A pile lift's chain loop runs round a bottom sprocket beside the machine's base rail, a 90 × 40 mm steel box tube with 3 mm walls; this part carries the sprocket's M12 stud through the rail and lets it be lowered as the chain wears. The rail is bored 40 mm right through, 30 mm above its underside. The stud's 28 mm foot bears on the inner face and a nut with a 26 mm flange on the outer one, with a clamp of about 20 kN, while the stud's axis starts 34.75 mm above the underside and must be able to sink by 12 mm; 480 are needed a year.

The stud has to slide and still be clamped with 20 kN, which would draw the rail's 3 mm walls together. So a solid plug fills the tube. It is turned from S235, which welds well to the rail.

At 39.8 mm it enters the 40 mm bore with 0.1 mm all round. It is 40 mm long, flush with both faces, so foot and nut bear mostly on solid metal. Once the stud has sunk by 12 mm, they reach 21.25 and 20.25 mm below the plug's centre, over its lower edge, where a weld would stand proud and tilt them. So the plug is welded only at its two sides, with beads about 10 mm long on both faces: foot and nut reach no more than 14 mm sideways, and the edge there is 19.9 mm out. The beads on the inner face are then ground flush, because the sprocket's hub turns only 4.3 mm off the rail, and a thin spanner has to pass between hub and rail to hold the stud's foot.

An upright slot, 12.5 mm wide, takes the M12 stud. Its end centres are 16 mm apart, at 22 and 38 mm above the rail's underside, so the stud can sink 34.75 − 22 = 12.75 mm. That takes up 25.5 mm of chain. Beyond each end of the slot 5.6 mm of metal remains.

Under the nut's flange the slot leaves about 219 mm²: 20,000 / 219 = 91 MPa, which S235 stands. The slot is milled from both sides, so the cutter reaches only 20 mm deep.

The part in CadQuery (millimetres):

```python
"""Rail boss.

It lies along z, from one face of the rail to the other. y is upright, and the rail's underside is at y = -30.
It is welded to the rail only at its two sides, toward +x and -x, with beads 10 long on both faces; those on the inner face are ground flush.
"""

import cadquery as cq

RAIL_W = 40
STUD_SLOT = 12.5
TAKE_UP = 16
RAIL_BOSS_D = 40

# both ends are chamfered
boss = (
    cq.Workplane("XY")
    .circle((RAIL_BOSS_D - 0.2) / 2)
    .extrude(RAIL_W)
    .faces("<Z or >Z")
    .edges()
    .chamfer(0.5)
)

take_up_slot = (
    cq.Workplane("XY")
    .slot2D(TAKE_UP + STUD_SLOT, STUD_SLOT, 90)
    .extrude(RAIL_W)
)

result = boss.cut(take_up_slot)
```
